The operator's buttons sit on the sloping nose of a warehouse vehicle, and a separate grey panel is wanted to set them off from the yellow sheet. Datum: on the slope, x from the centreline, y up the slope from its top edge, so all values are negative.
- Six standard 22 mm operators, through panel and nose together, at (−164, −84), (−116, −115), (−116, −151), (−172, −152), (−164, −212) and (−114, −228).
- The nose sheet is 2 mm thick and has matching holes. Each operator clamps from behind.
- The one at (−172, −152) is the emergency stop, with a 54 mm disc that must lie wholly on the panel.
- A raised display housing begins at x = −80. The slope's front edge runs from (−249, −200) to (−80, −305).
- Gloved hands, indoor use; 240 a year.

Six clamped operators are more than enough to hold a thin panel, so it needs no screws of its own. I cut it by laser from 1.5 mm aluminium 5052 and powder coat it grey. With the nose sheet, the operators grip 3.5 mm.

The holes are 22.3 mm, the standard size for these operators.

Seen from above, the outline is a six-sided patch round the buttons. Its outer side at x = −207 leaves 8 mm beyond the stop button's disc. The inner side stays 11 mm from the display housing. The slanting lower side runs nearly along the slope's front edge, about 15 mm inside it, so the panel lies on flat sheet and clear of the fold. The upper inner corner is cut off at a slant. All corners have a 2 mm radius, so that none is sharp to a glove.

The part in build123d (millimetres):

```python
"""Control plate."""

from build123d import *

CONTROL_PLATE_T, CONTROL_HOLE = 1.5, 22.3  # IEC 60947-5-1 panel hole
CONTROL_PLATE = [(-207, -35), (-207, -208), (-135, -254), (-91, -254), (-91, -73), (-156, -35)]
CONTROLS = {"plug": (-164, -84), "white": (-116, -115), "blue": (-116, -151), "stop": (-172, -152), "selector": (-164, -212), "start": (-114, -228)}
HANGING = (Align.CENTER, Align.CENTER, Align.MAX)


def at(points, z=0):
    return [Pos(x, y, z) for x, y in points]


def bore(d, depth, places):
    with Locations(*places):
        Cylinder(d / 2, depth, align=HANGING, mode=Mode.SUBTRACT)


with BuildPart() as plate:
    with BuildSketch() as outline:
        Polygon(*CONTROL_PLATE, align=None)
        fillet(outline.vertices(), 2)
    extrude(amount=CONTROL_PLATE_T)
    bore(CONTROL_HOLE, CONTROL_PLATE_T, at(CONTROLS.values(), CONTROL_PLATE_T))

result = plate.part
```
